The slowest intermediate shaft of a throttle servo needs its driven wheel, 1,200 a year. The wheel sits on a 4.01 mm seat, 2.5 mm long, against a shoulder that serves as the datum. A ten-tooth pinion of module 0.4, shifted out by 0.45 module, drives it at 7.0 mm centres with a step of 2.5:1. The pinion's teeth run from 0.2 mm below the datum to 2.7 mm above. Fixed and moving neighbours lie at those same two heights, and the wall round the wheel has a radius of 5.5 mm. At stall the wheel passes 0.7 N m; it turns at up to 290 rpm in grease. Play matters here, so the mesh has only 0.018 mm of backlash.

At 0.7 N m the teeth carry 0.7 / 5 mm = 140 N, so width is worth having. The neighbours leave 2.9 mm. I take 2.5, the length of the seat, which keeps 0.2 mm free on each side.

The step gives 25 teeth. They are shifted in by 0.45 module to suit the pinion, so the outside is 10.44 mm, and 0.28 mm remains to the wall. The small pinion sets the pressure on the flanks, and it is high at stall. Both gears therefore have to be hard, and I choose 16MnCr5, case-hardened.

The wheel is a plain disc with no web or lightening holes. Between its 4 mm bore and the tooth roots there is only 2.3 mm of steel, and hardening would distort a thinner section. It is turned, reamed and hobbed separately, pressed on with 0.01 mm of interference and laser-welded. The weld carries the torque. Wheel and shaft are then hardened as one. Both bore edges have 0.1 mm chamfers.

The part in CadQuery (millimetres):

```python
"""Fourth wheel."""

import math
import cadquery as cq

MESHES = [(0.3, 10, 26), (0.3, 9, 31), (0.3, 9, 33), (0.4, 10, 25), (0.5, 10, 29)]  # module, pinion, wheel
BACKLASH = [0.04, 0.04, 0.02, 0.018, 0.01]  # the last two pinions are picked by their span to give this in each servo, for 0.5 degrees of play at most at its output shaft
PRESSURE_ANGLE, SHIFT, TOPPING = 20, 0.45, 0.1  # in modules: pinions are shifted out and wheels in, and the pinions' tips are turned down
WHEEL_W = {1: 1, 2: 1, 3: 1.6, 4: 2.5}
SEAT_D = {1: 2.2, 2: 2.2, 3: 3.2, 4: 4}
GEAR_EDGE = 0.1


def polar(centre, radius, angle):
    return centre[0] + radius * math.cos(math.radians(angle)), centre[1] + radius * math.sin(math.radians(angle))


def tip_radius(module, teeth, shift):
    return module * (teeth / 2 + 1 + shift - TOPPING * (shift > 0))


def tooth_gaps(module, teeth, shift, backlash, width):
    """The involute spaces between the teeth, with round roots and half of the mesh's backlash; one tooth points along +x."""
    angle, pitch = math.radians(PRESSURE_ANGLE), module * teeth / 2
    base, root, outer = pitch * math.cos(angle), pitch - module * (1.25 - shift), tip_radius(module, teeth, shift) + module / 20
    tooth = (module * (math.pi / 2 + 2 * shift * math.tan(angle)) - backlash / 2) / (2 * pitch) + math.tan(angle) - angle

    def flank(radius, side):
        roll = math.acos(min(base / radius, 1))
        return polar((0, 0), radius, side * math.degrees(math.pi / teeth - tooth + math.tan(roll) - roll))

    radii = [base + (outer - base) * (k / 5) ** 1.5 for k in range(6)]
    gap = (
        cq.Workplane("XY")
        .moveTo(*flank(base, -1))
        .threePointArc((root, 0), flank(base, 1))
        .spline([flank(r, 1) for r in radii[1:]], includeCurrent=True)
        .threePointArc((outer, 0), flank(outer, -1))
        .spline([flank(r, -1) for r in radii[-2::-1]], includeCurrent=True)
        .close()
        .extrude(width)
        .val()
    )
    return cq.Workplane("XY").polarArray(0, 180 / teeth, 360, teeth).eachpoint(lambda loc: gap.moved(loc))


n = 4

module, _, teeth = MESHES[n - 1]
gear = (
    cq.Workplane("XY")
    .circle(tip_radius(module, teeth, -SHIFT))
    .circle(SEAT_D[n] / 2)
    .extrude(WHEEL_W[n])
    .edges("%CIRCLE")
    .edges(cq.selectors.RadiusNthSelector(0))
    .chamfer(GEAR_EDGE)
    .cut(tooth_gaps(module, teeth, -SHIFT, BACKLASH[n - 1], WHEEL_W[n]))
)

result = gear
```
